A tension stay supports the forearm of a lift arm, and this is its short end piece, between a yoke and a turnbuckle. Take the yoke's pin as datum. The yoke's mouth is 48 mm from it, tapped M12 right-hand and 24 mm deep, and a thin lock nut 6 mm high sits against it. The near face of the turnbuckle's body is at 281 mm in the middle setting. Its end is tapped M12 left-hand over 20 mm, and beyond that the body is open. The fitter must be able to move the body by 20 mm either way along this piece. Tension is at most 2 kN. It hangs indoors above the operator. 60 a year are needed.

Two kilonewtons is little for M12, so bright C45 bar of 12 mm can be used as it comes, with only the ends turned and threaded.

The piece is 300 mm long. It goes 23 mm into the yoke and reaches 44 mm past the turnbuckle's near face: 20 mm in the thread and 24 mm in the open body. The body can thus move 24 mm outward before it loses any thread. The left-hand thread is 70 mm long, which leaves 26 mm for the other way.

At the yoke 34 mm of right-hand thread covers the 23 mm engaged, the 6 mm nut and 5 mm to spare.

A 4 mm relief of 9.4 mm diameter ends the long thread. It is the weakest section, with 2,000 / 69 = 29 N/mm². Both ends have 1.2 mm chamfers.

The model, in build123d:

```python
"""Stay stub. Its thread at the turnbuckle, from z = 0 to the relief, is left-handed."""

from build123d import *

STAY_D = 12
STAY_SHORT = 300
STAY_TAKE_UP = 70
STAY_RELIEF = 4
STAY_RELIEF_D = 9.4


def half_section(*corners):
    """Half section of a turned piece, from corners (diameter, z) or (diameter, z, chamfer)."""
    spots, points = [Vector(c[0] / 2, c[1]) for c in corners], []
    for k, (corner, spot) in enumerate(zip(corners, spots)):
        beside = (spots[k - 1], spots[(k + 1) % len(spots)])
        points += [spot + (other - spot).normalized() * corner[2] for other in beside] if len(corner) > 2 else [spot]
    with BuildSketch(Plane.XZ) as sketch:
        with BuildLine():
            Polyline(points, close=True)
        make_face()
    return sketch.sketch


def grooved(d, groove):
    """The corners of an outside groove in a round of diameter d."""
    return [(d, groove[0][1]), *groove, (d, groove[1][1])]


relief = [(STAY_RELIEF_D, STAY_TAKE_UP), (STAY_RELIEF_D, STAY_TAKE_UP + STAY_RELIEF)]
with BuildPart() as part:
    revolve(half_section((0, 0), (STAY_D, 0, 1.2), *grooved(STAY_D, relief), (STAY_D, STAY_SHORT, 1.2), (0, STAY_SHORT)), Axis.Z)

result = part.part
```
